Inside each wing spar of a drone sits an M4 nut that nobody can reach with a spanner. Your part holds it there for good.

Datum: the spar's axis at the screw. The spar is a carbon box tube, 30 wide and 20 high outside, with 1.5 walls and a 4.3 hole through the top. The nut is 7 across flats and 3.2 high, and must bear directly on the inside of the upper wall. An M4 screw comes down from above and ends 2 above the axis. It is tightened to about 1.5 N·m and undone at every packing. The part goes in from the tube's open end, 21.5 from the screw. Two per aircraft make 200 a year.

Clamping force should pass from nut to carbon wall without any plastic between. So the block only locates the nut and stops it turning.

It fills the tube's bore at 26.8 × 16.8 mm, which leaves 0.1 mm a side for glue, and is 12 mm long. A hexagonal pocket, 7.2 mm across flats, opens at the top and puts the nut's face level with the wall. About 1.8 mm of material remains beyond the hexagon's corners. The 4.3 mm hole runs right through, because the screw's end stands 3.3 mm below the nut.

Two upright slots, 13 × 5 mm, run the length of the block and take out about a quarter of its section. The ends are chamfered 0.3 mm so that it slides in past the glue. PA12 carries the 1.5 N·m easily, and sintering makes pocket and slots at once.

CAD program (OpenSCAD, mm):

```openscad
// Nut block. Bonded into the root spar, it holds the wing screw's nut against the spar's upper wall

$fn = 96;

BOND = 0.1;  // glue line
CLEAR_M4 = 4.3;
SPAR_H = 20;
SPAR_R = 2;
ROOT_SPAR_W = 30;
ROOT_SPAR_WALL = 1.5;
NUT_BLOCK_L = 12;
WING_NUT = [7, 3.2];  // across flats, depth
CHAMFER = 0.3;
eps = 0.01;

module spar_section(wide, grow) {
    r = max(SPAR_R + grow, 0.5);
    offset(r = r)
        square([wide + 2 * (grow - r), SPAR_H + 2 * (grow - r)], center = true);
}

module slot(length, width) {
    hull()
        for (y = [-1, 1])
            translate([0, y * (length - width) / 2])
                circle(d = width);
}

module block() {
    hull() {
        linear_extrude(NUT_BLOCK_L - 2 * CHAMFER, center = true)
            spar_section(ROOT_SPAR_W, -ROOT_SPAR_WALL - BOND);
        linear_extrude(NUT_BLOCK_L, center = true)
            offset(delta = -CHAMFER)
                spar_section(ROOT_SPAR_W, -ROOT_SPAR_WALL - BOND);
    }
}

difference() {
    rotate([90, 0, 90])
        difference() {
            block();
            for (x = [-17 / 2, 17 / 2])
                translate([x, 0, 0])
                    linear_extrude(NUT_BLOCK_L + 2 * eps, center = true)
                        slot(13, 5);
        }
    cylinder(h = SPAR_H, d = CLEAR_M4, center = true);
    translate([0, 0, SPAR_H / 2 - ROOT_SPAR_WALL - WING_NUT[1]])
        cylinder(h = WING_NUT[1], r = (WING_NUT[0] / 2 + 0.1) / cos(30), $fn = 6);
}
```
